Design the part that carries the stator and bearings of a flat yaw motor in a camera gimbal. Depths run down from its mounting face, which sits under a disc 2.5 mm thick. The disc has a 35.6 mm recess with a flat 17 mm from the axis, and four M2.5 x 6 screws come through it on a 19 mm circle, the first 45 degrees from the middle of the flat.

Two 7 x 14 x 5 mm bearings lie at 1.8 to 6.8 mm and 7.8 to 12.8 mm. In a hard landing they take 383 N and 342 N sideways. The stator has a 16 mm bore and lies at 6.2 to 11.2 mm, with coils rising 1.4 mm above it. Magnets and their ring turn outside it, up to 5.2 mm. Seven 0.8 mm wires must cross from a 6 mm wide slot in the disc, 15.8 mm off the axis and opposite the flat, to the hollow shaft in the middle. The shaft ends level with the mounting face, and a way 1.7 mm deep in the disc's underside lets the wires over its end. The motor's own lead drops from that slot to the coils. Yearly need: 1,200.

Nearly every surface is round and has to be concentric, so this is a turned part in 6061-T6, with the flat, the wire way and the threads milled afterwards.

A 15.96 mm tube carries the stator with room for glue, and a 17 mm step sets its height. Both bearings seat at 13.99 mm, a light press. Between them a 1 mm land, bored to 12.7 mm, gives each outer ring a shoulder. About 1 mm of tube wall is left round the bearings.

The middle pad is 24 mm across and 3.6 mm thick, which gives the M2.5 screws 3.5 mm of thread and stays 1.2 mm clear of the coils. Outside it the rim thins to 1.8 mm. Its 35.55 mm edge centres the disc, and its flat clocks it. A way 6 mm wide and 2.2 mm deep leads the seven wires to the shaft. Its outer end is cut right through, so the motor's lead can reach the coils.

The model, in build123d:

```python
"""Yaw motor base. The mounting face is on top, at z = 14.8; a depth below it is 14.8 - z."""

import math
from build123d import *

EDGE = 0.3  # edge breaks and lead-ins
GLUE = 0.04  # play of a bonded seat, taken off the shaft
PILOT_PLAY = 0.05  # of a spigot that only centres
BEARING_PRESS = 0.01  # an N7 seat, which only centres the outer ring: a shoulder takes its thrust
MOTOR_SCREW = 2.5
DRUM_D = 38
WELL_BOTTOM = 7
DISC_TOP = 24.3
DISC_T = 2.5
DISC_BORE = 35.6
DISC_FLAT = 17
DISC_SCREW_R = 9.5
LEAD_SLOT = (6, 2.8)
YAW_MOTOR_H = DISC_TOP - DISC_T - WELL_BOTTOM
YAW_PILOT_H = 1.7
YAW_BASE_T, YAW_BASE_RIM, YAW_BASE_PAD_D = 3.6, 1.8, 24
YAW_TUBE_D, YAW_SEAT_D, YAW_BASE_BORE = 16, 17, 12.7
BASE_WAY_DEPTH, BASE_WAY_OPEN = 2.2, -14  # the seven wires' way under the disc; further out it is open to the coils
YAW_STATOR = dict(d=28, bore=YAW_TUBE_D, yoke=18.4, tooth=2.2, stack=5, coil=1.4)
YAW_STACK_Z = 3.6
YAW_BEARING, YAW_BEARING_SPAN = (7, 14, 5, 9.2), 6  # 687: bore, outside, width, inner ring
WAVE_FITTED = 0.3
YAW_BEARING_ZS = [YAW_PILOT_H + WAVE_FITTED + k * YAW_BEARING_SPAN for k in (0, 1)]
YAW_BEARING_SEAT = YAW_BEARING[1] - BEARING_PRESS
ON_Z = (Align.CENTER, Align.CENTER, Align.MIN)
UNDER_Z = (Align.CENTER, Align.CENTER, Align.MAX)


def rims(part, d, *heights):
    """The circular edges of diameter d about the z axis, at the given heights."""
    circles = part.edges().filter_by(GeomType.CIRCLE)
    return [e for e in circles if abs(2 * e.radius - d) < 1e-3 and math.hypot(e.arc_center.X, e.arc_center.Y) < 1e-3 and any(abs(e.arc_center.Z - z) < 1e-3 for z in heights)]


def base_way(end):
    """As wide as the disc's slot, from outside the rim to a round end about y = end."""
    with BuildSketch(mode=Mode.PRIVATE) as way:
        SlotCenterPoint((0, -DRUM_D / 2), (0, end), LEAD_SLOT[0])
    return way.sketch


rim, seat, foot = DISC_BORE - PILOT_PLAY, YAW_BEARING_SEAT, YAW_BEARING_ZS[0]
top = Plane.XY.offset(YAW_MOTOR_H)
with BuildPart() as base:
    with Locations(top):
        Cylinder(rim / 2, YAW_BASE_RIM, align=UNDER_Z)
        Cylinder(YAW_BASE_PAD_D / 2, YAW_BASE_T, align=UNDER_Z)
        Cylinder(YAW_SEAT_D / 2, YAW_MOTOR_H - YAW_STACK_Z - YAW_STATOR["stack"], align=UNDER_Z)
        Cylinder((YAW_TUBE_D - GLUE) / 2, YAW_MOTOR_H - foot, align=UNDER_Z)
    with Locations((0, DISC_FLAT - PILOT_PLAY, YAW_MOTOR_H)):
        Box(rim, rim, YAW_BASE_RIM, align=(Align.CENTER, Align.MIN, Align.MAX), mode=Mode.SUBTRACT)
    chamfer(base.edges().group_by(Axis.Z)[-1], EDGE)
    Hole(YAW_BASE_BORE / 2)
    with Locations((0, 0, YAW_BEARING_ZS[1])):
        Cylinder(seat / 2, YAW_MOTOR_H, align=ON_Z, mode=Mode.SUBTRACT)
    with Locations((0, 0, foot)):
        Cylinder(seat / 2, YAW_BEARING[2], align=ON_Z, mode=Mode.SUBTRACT)
    chamfer(rims(base, YAW_TUBE_D - GLUE, foot) + rims(base, seat, foot, YAW_MOTOR_H), EDGE)
    extrude(top * base_way(0), amount=BASE_WAY_DEPTH, dir=(0, 0, -1), mode=Mode.SUBTRACT)
    extrude(top * base_way(BASE_WAY_OPEN), amount=YAW_BASE_T, dir=(0, 0, -1), mode=Mode.SUBTRACT)
    with Locations(top):
        with PolarLocations(DISC_SCREW_R, 4, 45):
            Hole(MOTOR_SCREW / 2, YAW_BASE_T)

result = base.part
```
